- Lets a user read the sideways position of a slide holder to 0.1 mm, by eye.
- It lies on the flat top of a fixed arm, 11.2 mm deep from front to back. Datum: the arm's front edge is y = 0, and x = 0 is midway between two M1.6 tapped holes at x = -7.5 and 7.5, y = 3.4. Their screw heads are 3.2 mm across.
- A rule travels 60 mm along the front edge, with its reading edge at y = 0. It is 0.6 mm thick and lies on a bar level with the arm's top. The two must not rub.
- The rule has a line every 1 mm from 0 to 60, counted from right to left. At the start of travel its zero line stands at x = 4.5, where the index belongs.
- The zero must be adjustable at assembly.
- No load beyond wiping with 70% ethanol. 1,500 are needed yearly.

To read tenths against 1 mm lines, ten divisions span 9 mm: each is 0.9 mm, so successive lines fall into step at every 0.1 mm. The end lines stand 4.5 mm either side of the middle, and the right-hand one is the index.

A rule whose lines end at 60 leaves some tenths unreadable from 52.9 mm up: a reading of 59.9 falls into step only at line 68. The rule's designer is therefore asked to run its lines on to 69, the 60 mm of travel and the vernier's 9. This makes the rule 9 mm longer at its left-hand end and moves the screw there, with its tapped hole in the bar, from 63.4 to 72.4, which is 3.4 mm beyond the last line. The bar reaches to 83.6, so both fit. The vernier needs this longer rule: until the rule is changed, those tenths cannot be read, and the pair must not be made.

The plate is 0.6 mm thick, the same as the rule, so both sets of lines lie at one height and a slanting view does not shift the reading. Its edge stays 0.3 mm behind the rule, close enough to compare lines without rubbing.

It is laser-cut from aluminium sheet and engraved, which needs no tooling. The bare alloy stands wiping with ethanol. Lines are 0.15 mm wide. The end lines are 2.1 mm long, the middle one 1.7 and the rest 1.2, so that the eye can count them without numbers.

A length of 20 mm puts the screws outside the lines: their heads begin 5.9 mm from the middle. The 1.8 mm holes leave 0.1 mm either way to set the zero.

The model, in build123d:

```python
"""X vernier.

Here y = 0 is the vernier's own reading edge, and the plate runs towards -y. On the arm it is turned
half round about z, with this edge at the brief's y = 0.3.
"""

from build123d import *

LEAD_IN = 0.3
M1_6, M2, M2_5, M4 = 1.6, 2, 2.5, 4
CLEARANCE = {M1_6: 1.8, M2: 2.4, M2_5: 2.9, M4: 4.5}  # ISO 273 holes
SCALE_T = 0.6
TICK_W = 0.15
TICK_DEPTH = 0.3
TICK_L = (1.2, 1.7, 2.1)
VERNIER_DIVISIONS, VERNIER_STEP, VERNIER_W = 10, 0.9, 5.4
X_VERNIER_L = 20
X_VERNIER_HOLES = [(x, -3.1) for x in (-7.5, 7.5)]


def span(x0, x1, y0, y1, radius=0):
    """A rectangle between four limits, as a face."""
    with BuildSketch(mode=Mode.PRIVATE) as sketch:
        with Locations(((x0 + x1) / 2, (y0 + y1) / 2)):
            Rectangle(x1 - x0, y1 - y0)
        if radius:
            fillet(sketch.vertices(), radius)
    return sketch.face()


def ticks(divisions, step):
    """Place and length of each tick of a rule that is centred on x = 0."""
    return [((i - divisions / 2) * -step, TICK_L[(i % 5 == 0) + (i % 10 == 0)]) for i in range(divisions + 1)]


def tick_marks(marks):
    with BuildSketch(Plane.XY.offset(SCALE_T), mode=Mode.PRIVATE) as lines:
        for x, length in marks:
            with Locations((x, -length / 2)):
                Rectangle(TICK_W, length)
    return lines.sketch


VERNIER_TICKS = ticks(VERNIER_DIVISIONS, VERNIER_STEP)


def rule_outline(length, width, holes):
    """A strip whose reading edge is y = 0."""
    with BuildSketch(mode=Mode.PRIVATE) as outline:
        add(span(-length / 2, length / 2, -width, 0, LEAD_IN))
        with Locations(holes):
            Circle(CLEARANCE[M1_6] / 2, mode=Mode.SUBTRACT)
    return outline.face()


outline = rule_outline(X_VERNIER_L, VERNIER_W, X_VERNIER_HOLES)
marks = VERNIER_TICKS

with BuildPart() as rule:
    extrude(outline, SCALE_T)
    extrude(tick_marks(marks), -TICK_DEPTH, mode=Mode.SUBTRACT)

result = rule.part
```
